- Main plate of a small four-wheeled indoor car. It joins both axles to the upper frame and carries a loose load of 0.25 kg.
- Datum: on the underside, midway between the axles; x across, y to the rear. The plate runs from y -70 to 62.
- Below: two motor brackets, each with M3 screws at x ±11 and 3 mm pegs, up to 1.7 mm high, at x ±20. Both lie at y -57.5 for one bracket and +57.5 for the other. The gearboxes on the brackets pass 0.75 mm under the plate, also beneath the arches' screws.
- Above: two arches with feet 13.5 x 12 mm, centred at x ±38.25, y -62.5 and 54. Each foot holds an M3 nut at x ±38, reached from below.
- Two motor leads pass through the plate near x ±22, between y -18 and +6. Their plugs measure 10 x 9 mm.
- The wheels' inner faces are at x ±61.5.
- Dry rooms; 10,000 a year.

The plate needs many holes and seats but carries little, so I mould it in ABS, with everything drawn straight up or down and no slides.

It is 100 x 132 x 4 mm: a 2 mm skin with a rim and 1.2 mm ribs below. The load bends it between the brackets, 2.45 N x 115 / 4 = 70 N mm. At the two slots 78 mm of width remains, and the skin alone would see 1.4 MPa but sag about 0.7 mm. The ribs and two side walls, 15 mm high, stiffen it. The walls also stop a load from sliding off sideways.

The slots are 11 x 56 mm, so a plug passes. Pockets 1 mm deep locate the arches' feet, and countersinks keep their screws flush below. Hexagonal pockets 5.55 mm across hold the bracket nuts from turning. Blind 3.2 mm holes take the pegs.

The part in FreeCAD (millimetres):

```python
"""Base plate."""

import math
import FreeCAD as App
import Part
from FreeCAD import Vector

SIDES = (1, -1)
M3_CLEAR = 3.4
SINK_D = 6.72  # ISO 10642 M3
NUT_AF = 5.5
TRAP_AF = NUT_AF + 0.05  # snug pockets that keep the nuts from turning
AXLE_Y = 63  # half the wheelbase
CORNER_R = 1
DRAFT = 1
BASE_Z, BASE_T = 52, 4
SKIN, RIB = 2, 1.2  # the plates are hollow and ribbed underneath
BASE_HALF, BASE_FRONT, BASE_REAR = 50, -70, 62
SIDE_WALL_T, SIDE_WALL_HALF, SIDE_WALL_TOP = 2.6, 34, 71
LEAD_SLOT_X, LEAD_SLOT_L, LEAD_SLOT_W = 22, 56, 11  # an in-line plug passes
BRACKET_BOLT_X, BRACKET_BOLT_IN, BRACKET_PEG_X, BRACKET_PEG_D = 11, 5.5, 20, 3
BASE_TRAP_DEPTH = 1.8
ARCH_YS = (-62.5, 54)
ARCH_T, ARCH_SINK = 12, 1
ARCH_FOOT_OUT = 45
ARCH_FOOT_IN = 31.5
ARCH_SCREW_X = 38


def tan(degrees):
    return math.tan(math.radians(degrees))


def peg(radius, x, y, z0, z1, draft=DRAFT):
    """A round boss or hole of that radius at z0, which narrows toward z1 by the draft (widens, if that is negative)."""
    height = abs(z1 - z0)
    return Part.makeCone(radius, radius - height * tan(draft), height, Vector(x, y, z0), Vector(0, 0, z1 - z0))


def hexagon(across, x, y, z0, z1, draft):
    """A hexagon bar of that width across flats at z0, which narrows toward z1 by the draft."""
    wires = []
    for z in (z0, z1):
        r = (across / 2 - abs(z - z0) * tan(draft)) / math.cos(math.pi / 6)
        points = [Vector(x + r * math.cos(k * math.pi / 3), y + r * math.sin(k * math.pi / 3), z) for k in range(6)]
        wires.append(Part.makePolygon(points + points[:1]))
    return Part.makeLoft(wires, True, True)


def slab(w, h, z, radius=0, x=0, y=0):
    """The outline of a rectangle about x, y at the height z."""
    u, v = w / 2 - radius, h / 2 - radius
    centres = [Vector(x + i * u, y + j * v, z) for i, j in ((1, 1), (-1, 1), (-1, -1), (1, -1))]
    if not radius:
        return Part.makePolygon(centres + centres[:1])
    arcs = []
    for k, centre in enumerate(centres):
        angles = [(k + part) * math.pi / 2 for part in (0, 0.5, 1)]
        arcs.append(Part.Arc(*[centre + Vector(radius * math.cos(a), radius * math.sin(a), 0) for a in angles]))
    edges = []
    for before, arc in zip(arcs[-1:] + arcs, arcs):
        edges += [Part.makeLine(before.EndPoint, arc.StartPoint), arc.toShape()]
    return Part.Wire(edges)


def drafted(w, h, z0, z1, radius=0, x=0, y=0):
    """A rectangular prism from z0 to z1 that narrows by the draft."""
    inset = abs(z1 - z0) * tan(DRAFT)
    end = slab(w - 2 * inset, h - 2 * inset, z1, radius - inset if radius else 0, x, y)
    return Part.makeLoft([slab(w, h, z0, radius, x, y), end], True, True)


def pocket(w, h, depth, corner_r, radius, y=0):
    """The room from its mouth at z = 0 to its floor, with draft and a rounded floor edge."""
    inset = depth * tan(DRAFT)
    u, v = w / 2 - corner_r, h / 2 - corner_r
    profile = [(-w / 2, 0), (w / 2, 0), (w / 2 - inset, depth), (inset - w / 2, depth), (-w / 2, 0)]
    room = Part.Face(Part.makePolygon([Vector(a, y - v, z) for a, z in profile])).extrude(Vector(0, 2 * v, 0))
    profile = [(-h / 2, 0), (h / 2, 0), (h / 2 - inset, depth), (inset - h / 2, depth), (-h / 2, 0)]
    parts = [Part.Face(Part.makePolygon([Vector(-u, y + a, z) for a, z in profile])).extrude(Vector(2 * u, 0, 0))]
    up = Vector(0, 0, 1)
    for k, (i, j) in enumerate(((1, 1), (-1, 1), (-1, -1), (1, -1))):
        centre = Vector(i * u, y + j * v, 0)
        corner = Part.makeCone(corner_r, corner_r - inset, depth, centre, up, 90)
        corner.rotate(centre, up, 90 * k)
        parts.append(corner)
    room = room.multiFuse(parts).removeSplitter()
    return room.makeFillet(radius, [e for e in room.Edges if e.BoundBox.ZMin > depth - 0.01])


ARCH_SCREWS = [(side * ARCH_SCREW_X, y) for y in ARCH_YS for side in SIDES]
BRACKET_BOLTS = [(side * BRACKET_BOLT_X, end * (AXLE_Y - BRACKET_BOLT_IN)) for end in (-1, 1) for side in SIDES]
BRACKET_PEGS = [(math.copysign(BRACKET_PEG_X, x), y) for x, y in BRACKET_BOLTS]


def ribbed_plate(half, front, rear, thick, rib_xs, rib_ys):
    """A moulded plate with a rim and a grid of ribs under its skin."""
    length, middle, ceiling = rear - front, (front + rear) / 2, thick - SKIN
    plate = drafted(2 * half, length, 0, thick, 3, y=middle)
    plate = plate.cut(pocket(2 * (half - SKIN), length - 2 * SKIN, ceiling, 1.5, CORNER_R, middle))
    ribs = [drafted(RIB, length - SKIN, ceiling, 0, x=side * x, y=middle) for x in rib_xs for side in SIDES]
    ribs += [drafted(2 * half - SKIN, RIB, ceiling, 0, y=y) for y in rib_ys]
    return plate.multiFuse(ribs).removeSplitter()


ceiling, foot_x, foot_w = BASE_T - SKIN, (ARCH_FOOT_OUT + ARCH_FOOT_IN) / 2, ARCH_FOOT_OUT - ARCH_FOOT_IN
wall_x = BASE_HALF - BASE_T * tan(DRAFT) - SIDE_WALL_T / 2
base = ribbed_plate(BASE_HALF, BASE_FRONT, BASE_REAR, BASE_T, (BRACKET_BOLT_X, ARCH_FOOT_IN - 1), (-SIDE_WALL_HALF, 0, SIDE_WALL_HALF))
bosses, holes = [], []
for side in SIDES:
    base = base.fuse(drafted(SIDE_WALL_T, 2 * SIDE_WALL_HALF, BASE_T, SIDE_WALL_TOP - BASE_Z, x=side * wall_x))
    wall_foot = Vector(side * (wall_x - SIDE_WALL_T / 2), 0, BASE_T)
    base = base.makeFillet(CORNER_R, [e for e in base.Edges if e.CenterOfMass.distanceToPoint(wall_foot) < 0.01])
    bosses.append(drafted(LEAD_SLOT_W + 2 * RIB, LEAD_SLOT_L + 2 * RIB, ceiling, 0, 3 + RIB, x=side * LEAD_SLOT_X))
    holes.append(drafted(LEAD_SLOT_W, LEAD_SLOT_L, BASE_T, 0, 3, x=side * LEAD_SLOT_X))
    for y in ARCH_YS:  # padded pockets that locate the arches
        bosses.append(drafted(foot_w + 2, ARCH_T + 2, ceiling, 0, 1, side * foot_x, y))
        holes.append(drafted(foot_w + 0.5, ARCH_T + 0.5, BASE_T, BASE_T - ARCH_SINK, x=side * foot_x, y=y))
for x, y in ARCH_SCREWS:
    holes.append(Part.makeCylinder(M3_CLEAR / 2, BASE_T, Vector(x, y, 0)))
    holes.append(Part.makeCone(SINK_D / 2, M3_CLEAR / 2, (SINK_D - M3_CLEAR) / 2, Vector(x, y, 0)))
for x, y in BRACKET_BOLTS:
    bosses.append(peg(TRAP_AF / 2 + 1.6, x, y, ceiling, 0))
    holes.append(peg(M3_CLEAR / 2, x, y, 0, BASE_T, -DRAFT))
    holes.append(hexagon(TRAP_AF, x, y, BASE_T - BASE_TRAP_DEPTH, BASE_T, 0))
    holes.append(hexagon(TRAP_AF, x, y, BASE_T - 0.3, BASE_T, -45))  # lead-in
for x, y in BRACKET_PEGS:
    bosses.append(peg(BRACKET_PEG_D / 2 + 1.8, x, y, ceiling, 0))
    holes.append(peg(BRACKET_PEG_D / 2 + 0.1, x, y, ceiling, 0, -DRAFT))

base = base.multiFuse(bosses).removeSplitter()
for hole in holes:
    base = base.cut(hole)

result = base.removeSplitter()
Part.show(result)
```
